A wire ring that carries laboratory flasks stands out from a cast aluminium body. This part joins the two.

Requirements, measured from the floor of the body's socket:
- The socket is 6.3 mm in diameter and 12 mm deep. The part goes in to the floor and must stay there for good.
- The ring lies flat, with its centre 95.5 mm out on the socket's axis. It is mild steel wire, 5.5 mm thick, with a 47 mm bore.
- The ring's two ends meet where this part touches it, and one joint there must hold all three.
- 10 N hangs at the ring's centre.
- The joined pair is splashed and wiped.
- 30,000 a year.

I weld it to the mild steel wire, so it is S235 bar too. Bare, both would rust where they are splashed, so the pair is painted after welding, with the bar's inner 12 mm masked for the socket. The program notes the paint beside the bar's size. The 6.35 mm stock size is 0.05 mm over the socket, so the bar needs no turning down. That alone doesn't hold it for good: drawn bar to h11 may be 0.09 mm under size, which would leave a plain end 0.04 mm loose. So the inner 12 mm has a straight knurl, 6.5 mm across its crests, which bite 0.1 mm into the aluminium all round. It is rolled, as a thread is: the metal pressed out of its 24 grooves raises the crests.

The load bends it most at the socket's mouth, where the knurl's grooves leave a core of 6 mm: 10 N x 83.5 mm / 21 mm³ = 40 MPa, far below yield.

The ring's outside stands 66.5 mm from the socket's floor. I make the bar 67.7 mm long and cut a round notch 1.2 mm deep across its outer end, so that the wire lies on the notch's floor at the right distance. The notch has a radius of 3.2 mm against the wire's 2.75, which lets the wire reach the bottom. It also keeps the wire centred on the bar and gives the weld two edges to run along. Both ends have 0.5 mm chamfers; the inner one starts the bar in its socket. A header cuts and points the bar quickly.

The model, in build123d:

```python
"""Long stem."""

from build123d import *

CHAMFER = 0.5
UP = (Align.CENTER, Align.CENTER, Align.MIN)
SOCKET_END, SOCKET_DEPTH = 24, 12
RING_BORES = (47, 67, 83)
RING_WIRE = 5.5
RING_REACH = 107.5
STEM_D = 6.35  # S235 bar, painted once welded to the ring, with the knurl masked
KNURL_D = 6.5  # across the crests, to bite into the socket
KNURL_GROOVES = 24
KNURL_CUT = 0.36  # side of the square whose corner forms a groove
NOTCH_D = 6.35
NOTCH = 1.2
STEM_X = SOCKET_END - SOCKET_DEPTH  # pressed home on the socket's floor


def bar(d, length):
    with BuildPart() as part:
        Cylinder(d / 2, length, align=UP)
        chamfer(part.edges().filter_by(GeomType.CIRCLE), CHAMFER)
    return part.part


bore = RING_BORES[0]

to_ring = RING_REACH - bore / 2 - RING_WIRE - STEM_X
with BuildPart() as stem:
    add(bar(STEM_D, to_ring + NOTCH))
    add(bar(KNURL_D, SOCKET_DEPTH))
    with PolarLocations(KNURL_D / 2, KNURL_GROOVES):  # straight knurl
        Box(KNURL_CUT, KNURL_CUT, SOCKET_DEPTH, rotation=(0, 0, 45), align=UP, mode=Mode.SUBTRACT)
    with Locations(Plane.XZ * Pos(0, to_ring + NOTCH_D / 2)):
        Hole(NOTCH_D / 2)

result = stem.part
```
